- An 8 g toy beetle stands on two of these, one along each side. A motor shakes it up and down with 0.33 N at 200 Hz, and the legs must turn that into forward travel on a smooth table.
- Datum: underside of the housing flange, z=0, 9.5 mm above the table; x runs forward.
- Held in five eyes under the flange: each 2.0 wide, 1.0 high and 1.7 long, centred at x=1.75, 6.25, 10.75, 15.25 and 19.75. The lugs that form them reach down to z=-2.2.
- The shell hides whatever lies between x=-5 and 25.
- A hand can press the toy down 1.2 mm before skids take the load.
- The mould opens straight, with no moving cores.
- 400,000 a year, left and right together.

To creep forward, the legs must give on the downstroke and slip on the upstroke. That asks for soft, grippy legs with a lean, so the part is moulded in TPE. Each leg leans 20 degrees with its foot trailing, curves slightly and tapers from 1.8 to 1.2 mm. The same lean lets it fold when a hand presses the toy down.

Six legs stand at 4.5 mm pitch on one rail, 2 × 2 mm and 25.1 long, with a lug between each two. Over each lug the rail is notched to a web 1.1 mm thick. The eye is 1.0 high, so it squeezes the web by about a tenth and holds it without play. The notches are 1.9 long for lugs of 1.7.

All six legs lie in one plane, and the piece is symmetrical about it. It can be moulded flat and parted through the middle of the legs with no undercut, and one mould serves left and right.

CAD program (CadQuery, mm):

```python
"""Leg saddle."""

import math
import cadquery as cq

SPLIT_HEIGHT = 9.5
SLIP = 0.1
ROOT_R = 0.3
LEGS_A_SIDE = 6
LEG_PITCH = 4.5
FIRST_LEG_X = -0.5
LEG_ROOT_D, LEG_TIP_D, LEG_SLANT, LEG_CURVE_R = 1.8, 1.2, 20, 40
RAIL_W, RAIL_H, RAIL_END, WEB_T = 2, 2, 1.3, 1.1
STIRRUP_L = 1.7
LEG_X = [FIRST_LEG_X + k * LEG_PITCH for k in range(LEGS_A_SIDE)]
STIRRUP_X = [x + LEG_PITCH / 2 for x in LEG_X[:-1]]


def leg():
    """A tapered, slightly curved leg with a round foot, lying flat; its root is at the origin and its foot trails."""
    drop = SPLIT_HEIGHT - RAIL_H - LEG_TIP_D / 2
    foot = (-drop * math.tan(math.radians(LEG_SLANT)), -drop)
    path = cq.Workplane("XY").radiusArc(foot, LEG_CURVE_R).val()
    planes = [cq.Plane(path.positionAt(t), (0, 0, -1), path.tangentAt(t)) for t in (0, 0.5, 1)]
    sections = [
        cq.Workplane(plane).circle((LEG_ROOT_D + t * (LEG_TIP_D - LEG_ROOT_D)) / 2).val()
        for plane, t in zip(planes, (0, 0.5, 1))
    ]
    limb = cq.Workplane(obj=cq.Solid.makeLoft(sections))
    root = cq.Solid.extrudeLinear(limb.faces(">Y").val(), path.tangentAt(0) * (-RAIL_H / 4))
    ball = cq.Workplane(planes[-1]).sphere(LEG_TIP_D / 2, angle1=0)
    return limb.union(ball).union(cq.Workplane(obj=root))


def make_leg_saddle():
    """A rail with six legs, the same for both sides; its notches straddle the stirrups. It lies flat as it is moulded: y is up in the toy."""
    notches = (
        cq.Workplane("XY")
        .pushPoints([(x, -WEB_T - RAIL_H / 2) for x in STIRRUP_X])
        .rect(STIRRUP_L + 2 * SLIP, RAIL_H)
        .extrude(RAIL_W, both=True)
    )
    saddle = (
        cq.Workplane("XY")
        .center((LEG_X[0] + LEG_X[-1]) / 2, -RAIL_H / 2)
        .rect(LEG_X[-1] - LEG_X[0] + 2 * RAIL_END, RAIL_H)
        .extrude(RAIL_W / 2, both=True)
        .cut(notches)
        .edges("|Z")
        .fillet(ROOT_R)
    )
    one = leg()
    for x in LEG_X:
        saddle = saddle.union(one.translate((x, -RAIL_H, 0)))
    return saddle


result = make_leg_saddle()
```
